- Clamps on an ultrasonic probe, takes the spring that presses it on the steel, and limits how far the probe can be pushed back.
- Datum: the collar's lower end, 9 mm above the probe's face.
- Probe: a plain metal shank, 10.96 mm across. It must not be marked deeply, and its place must be adjustable.
- Guide: a 16.5 mm bore from 18 mm upward, in which the collar slides dry.
- Stop: a flat face at 18 mm, round that bore, in a recess 39 mm across. The probe must be free to rise 12 mm before it stops.
- Spring: 14 mm outside, 1 mm wire, 40 mm long as fitted, its upper end at 68 mm.
- Forces: 2.3 to 6.3 N from the spring; 18 N if the probe is pushed home by hand.
- Two a year.

The collar slides dry in a plastic bore and grips a probe that belongs to someone else. Acetal slides well dry and is soft on the shank, and at two a year it is simply turned from bar.

The hub is 16 mm across, 0.5 mm under its guide, and 28 mm high. That puts its top where the 40 mm spring needs its lower seat. The ring between the 11 mm bore and the hub's chamfered edge carries the whole wire.

The flange is 6 mm thick, so its upper face stands 12 mm below the stop. At 38 mm across it clears the recess by 0.5 mm all round and lands on a broad face when the probe is pushed home.

That width also serves the clamp. One M3 hole is tapped radially through the flange at mid-height, which gives 13.5 mm of thread, enough for a 12 mm set screw in soft plastic. Hub and bore are cut in one chucking, so the probe runs true in the guide. Whether its flat point grips at 18 N without a deep mark is still to be tested.

CAD program (build123d, mm):

```python
"""Probe collar."""

from build123d import *

M3 = 3
PROBE_D = 11
COLLAR_D = 38
COLLAR_T = 6
COLLAR_HUB_D = 16
COLLAR_H = 28
LOW = (Align.CENTER, Align.CENTER, Align.MIN)
CUT = Mode.SUBTRACT

with BuildPart() as collar:
    Cylinder(COLLAR_D / 2, COLLAR_T, align=LOW)
    Cylinder(COLLAR_HUB_D / 2, COLLAR_H, align=LOW)
    rims = collar.edges().filter_by(GeomType.CIRCLE).sort_by(Axis.Z)
    chamfer([rims[0], rims[-1]], 0.5)
    Hole(PROBE_D / 2)
    with Locations(Location((0, 0, COLLAR_T / 2), (0, 90, 0))):
        Cylinder(M3 / 2, COLLAR_D, align=LOW, mode=CUT)

result = collar.part
```
